Two 0.3 mm cords, one for each direction, come up from below and swing a doll's arm by turning this part on the arm's spindle; 200 are needed a year. The spindle's end is 3.8 mm across with two flats 3 mm apart, 2.6 mm long, which face up and down in neutral. The arm's 180° must use 90° of a motor drum with 14 mm working diameter, and a stalled motor gives 52 mN·m here. It turns in a pocket 3 mm wide and 8.8 mm across, which widens to 5.1 mm radius over an arc from 138° to 352°, counted from the rear over the top. From neutral the arm goes 140° toward the arc's start and 40° toward its end, and must stop 5° past each. Cords have to be replaceable.

The arm turns through twice the motor's angle, which takes half the motor's drum, so the working diameter is 7 mm: a groove floor of 6.7 mm plus the cord. The groove is 1 mm wide between two 0.8 mm flanges of 8.4 mm diameter, which leaves 0.2 mm of play in the pocket.

The arc spans 214° and the travel with both overruns is 190°. A lug 24° wide, centred at 295° in neutral, therefore stops the arm at both ends. It stands on both flanges, at 4.9 mm radius.

The part is powder-printed flat in PA12, then the bore is broached 0.06 mm tight to the flats. It presses on without glue. At stall the flats bear about 29 MPa over the 2 mm between the lead-in chamfers.

Both cords loop round a 1 mm pin across the groove. Its 0.95 mm hole is drilled after printing, which can't hold a press fit, and goes right through, so a punch can push the pin out.

The model, in FreeCAD:

```python
"""Swing drum. Pushed on the shoulder's flats, with a lead-in on each face; the lugs on its flanges stop the swing. Origin in its middle"""

import math
import FreeCAD as App
import Part
from FreeCAD import Vector

LEAD_IN = 0.3
TENDON = 0.3
SWING_DRUM = 7
GROOVE = 1
FLANGE = 0.8
DRUM_W, DRUM_SEAT_D, DRUM_FLAT, DRUM_GRIP, SWING_FLANGE_D = GROOVE + 2 * FLANGE, 3.8, 1.5, 0.06, 8.4  # the swing drum is broached to a light press fit on two flats
SWING_LUG, SWING_LUG_W, SWING_LUG_R = 295, 24, 4.9  # degrees from the back toward the top, degrees, radius
ANCHOR_HOLE = 0.95
ANCHOR_SINK = 0.4
LOOP_ROOM = 1.8
ANCHOR_ANGLE = 140

AXIS = Vector(1, 0, 0)


def polar(r, degrees, x=0):
    return Vector(x, r * math.cos(math.radians(degrees)), r * math.sin(math.radians(degrees)))


def bore(shape, d, mouth, bottom):
    """Cuts a round hole."""
    along = bottom - mouth
    return shape.cut(Part.makeCylinder(d / 2, along.Length, mouth, along))


def groove(shape, inner, outer, start, end):
    """Cuts a ring between two radii."""
    width = (end - start).Length
    ring = Part.makeCylinder(outer, width, start, end - start)
    core = Part.makeCylinder(inner, width + 2, start - AXIS, AXIS)
    return shape.cut(ring.cut(core))


def anchor(shape, r, degrees):
    """Cuts the hole for a drum's anchor pin, and room for the loops round it."""
    shape = bore(shape, LOOP_ROOM, polar(r, degrees, -GROOVE / 2), polar(r, degrees, GROOVE / 2))
    return bore(shape, ANCHOR_HOLE, polar(r, degrees, DRUM_W / 2), polar(r, degrees, -DRUM_W / 2))


def extruded(edges):
    """A solid as wide as the drum, from an outline in the YZ plane."""
    face = Part.Face(Part.Wire(edges))
    face.translate(Vector(-DRUM_W / 2, 0, 0))
    return face.extrude(Vector(DRUM_W, 0, 0))


def sector(radius, first, last):
    centre, a, b = Vector(0, 0, 0), polar(radius, first), polar(radius, last)
    return extruded([
        Part.LineSegment(centre, a).toShape(),
        Part.Arc(a, polar(radius, (first + last) / 2), b).toShape(),
        Part.LineSegment(b, centre).toShape(),
    ])


def swing_drum_hole():
    r = (DRUM_SEAT_D - DRUM_GRIP) / 2
    z = DRUM_FLAT - DRUM_GRIP / 2
    y = math.sqrt(r ** 2 - z ** 2)
    return extruded([
        Part.LineSegment(Vector(0, -y, -z), Vector(0, y, -z)).toShape(),
        Part.Arc(Vector(0, y, -z), Vector(0, r, 0), Vector(0, y, z)).toShape(),
        Part.LineSegment(Vector(0, y, z), Vector(0, -y, z)).toShape(),
        Part.Arc(Vector(0, -y, z), Vector(0, -r, 0), Vector(0, -y, -z)).toShape(),
    ])


drum = Part.makeCylinder(SWING_FLANGE_D / 2, DRUM_W, Vector(-DRUM_W / 2, 0, 0), AXIS)
drum = drum.fuse(sector(SWING_LUG_R, SWING_LUG - SWING_LUG_W / 2, SWING_LUG + SWING_LUG_W / 2)).removeSplitter()
drum = groove(drum, (SWING_DRUM - TENDON) / 2, SWING_LUG_R + 1, Vector(-GROOVE / 2, 0, 0), Vector(GROOVE / 2, 0, 0))
drum = drum.cut(swing_drum_hole()).removeSplitter()

# the hole's edges on both end faces
mouths = [
    e for e in drum.Edges
    if abs(abs(e.CenterOfMass.x) - DRUM_W / 2) < 1e-4
    and all(math.hypot(v.Y, v.Z) < DRUM_SEAT_D / 2 for v in e.Vertexes)
]
drum = drum.makeChamfer(LEAD_IN, mouths)
drum = anchor(drum, SWING_DRUM / 2 - ANCHOR_SINK, ANCHOR_ANGLE)

result = drum.removeSplitter()
Part.show(result)
```
